This part covers a satellite receiver and compass on top of a drone's mast, in sun and dew, and must let radio signals through. Heights are from the underside of the round base below it: the base's rim is 66 mm across at 4 mm, with a locating lip 62.5 mm across that stands 1.5 mm higher, and its floor is 1.6 mm thick. The module is 44 mm across and its aerial reaches 9.2 mm. Three 2.2 x 9.5 mm tapping screws come up through the floor at 26 mm radius, at 90°, 215° and 325°, and the pilot must see from outside that the compass's front is at 90°. We make 600 a year.

Metal would blind the receiver, so the lid is plastic, and ASA stands sunlight without paint. At 600 a year a plain two-plate mould is enough, provided that nothing is undercut.

The dome is 66 mm across, like the rim, and its crown stands 15 mm above the base's underside. The wall is 1.6 mm, and the raised crown is hollowed below to keep that thickness. This leaves 4.2 mm over the aerial. The inside clears the base's lip by 0.15 mm all round, so the lip centres the lid.

Three bosses, 4.4 mm thick at their ends, reach down to the base's floor, where the screws pull them tight. They pass the module with 1.8 mm to spare, and their 1.8 mm pilot holes taper slightly for the core pins. A raised nose at 90° shows the heading. The screws' uneven spacing lets the lid on one way only, so the nose can't point wrong.

The nose's tip reaches 30.24 mm, so the nose begins at 11 mm, where the dome's radius is 30.6 mm and covers it; its top is at 14.6 mm. If it began at 11.6 mm, where the dome's radius is 30.0 mm, 0.24 mm of it would overhang and catch in the two-plate mould.

The part in CadQuery (millimetres):

```python
"""Antenna lid."""

import math
import cadquery as cq

PUCK_D = 66
PUCK_SEAM = 4
PUCK_WALL = 1.6
PUCK_CROWN_D, PUCK_CROWN_Z, PUCK_TOP = 48, 14, 15
PUCK_SCREW_R = 26
PUCK_BOSS_D = 4.4
PUCK_PILOT = 1.8
PUCK_SCREWS = (90, 215, 325)  # uneven, so that the lid's nose fits one way only


def polar(r, angle):
    return r * math.cos(math.radians(angle)), r * math.sin(math.radians(angle))


def lid_dome(inset):
    """The lid's outer form, or the room inside it."""
    r, crown, z = PUCK_D / 2 - inset, PUCK_CROWN_D / 2, PUCK_CROWN_Z - inset
    return (
        cq.Workplane("XZ")
        .moveTo(0, z)
        .lineTo(0, PUCK_SEAM)
        .lineTo(r, PUCK_SEAM)
        .lineTo(r - 0.1, PUCK_SEAM + 2)
        .threePointArc((r - 3 + inset / 3, z - 2.4 + inset / 3), (crown, z))
        .close()
        .revolve(360, (0, 0, 0), (0, 1, 0))
    )


def lid_outside():
    crown = PUCK_CROWN_D / 2
    outline = (
        cq.Sketch()
        .polygon([(-5, crown - 3), (5, crown - 3), (0, PUCK_D / 2 - 0.5), (-5, crown - 3)])
        .vertices(">Y")
        .fillet(1.5)
    )
    # the nose that shows the compass's heading; begins inside the dome, so that it isn't undercut
    nose = (
        cq.Workplane("XY", origin=(0, 0, PUCK_CROWN_Z - 3))
        .placeSketch(outline)
        .extrude(PUCK_TOP - PUCK_CROWN_Z + 2.6, taper=2)
    )
    top = cq.Solid.makeCone(
        crown - 0.3, crown - 0.6, PUCK_TOP - PUCK_CROWN_Z, cq.Vector(0, 0, PUCK_CROWN_Z)
    )
    return lid_dome(0).union(nose).union(cq.Workplane(obj=top))


crown_room = cq.Solid.makeCone(
    PUCK_CROWN_D / 2 - 2,
    PUCK_CROWN_D / 2 - 2.5,
    PUCK_TOP - PUCK_CROWN_Z,
    cq.Vector(0, 0, PUCK_CROWN_Z - PUCK_WALL),
)
boss = cq.Solid.makeCone(PUCK_BOSS_D / 2, PUCK_BOSS_D / 2 + 0.2, PUCK_CROWN_Z - 2 * PUCK_WALL + 0.2)
pilot = cq.Solid.makeCone(PUCK_PILOT / 2, PUCK_PILOT / 2 - 0.1, 9.8)
screws = cq.Workplane("XY", origin=(0, 0, PUCK_WALL)).pushPoints(
    [polar(PUCK_SCREW_R, a) for a in PUCK_SCREWS]
)

lid = (
    lid_outside()
    .cut(lid_dome(PUCK_WALL))
    .cut(cq.Workplane(obj=crown_room))
    .union(screws.eachpoint(lambda loc: boss.moved(loc)))
    .cut(screws.eachpoint(lambda loc: pilot.moved(loc)))
)

result = lid
```
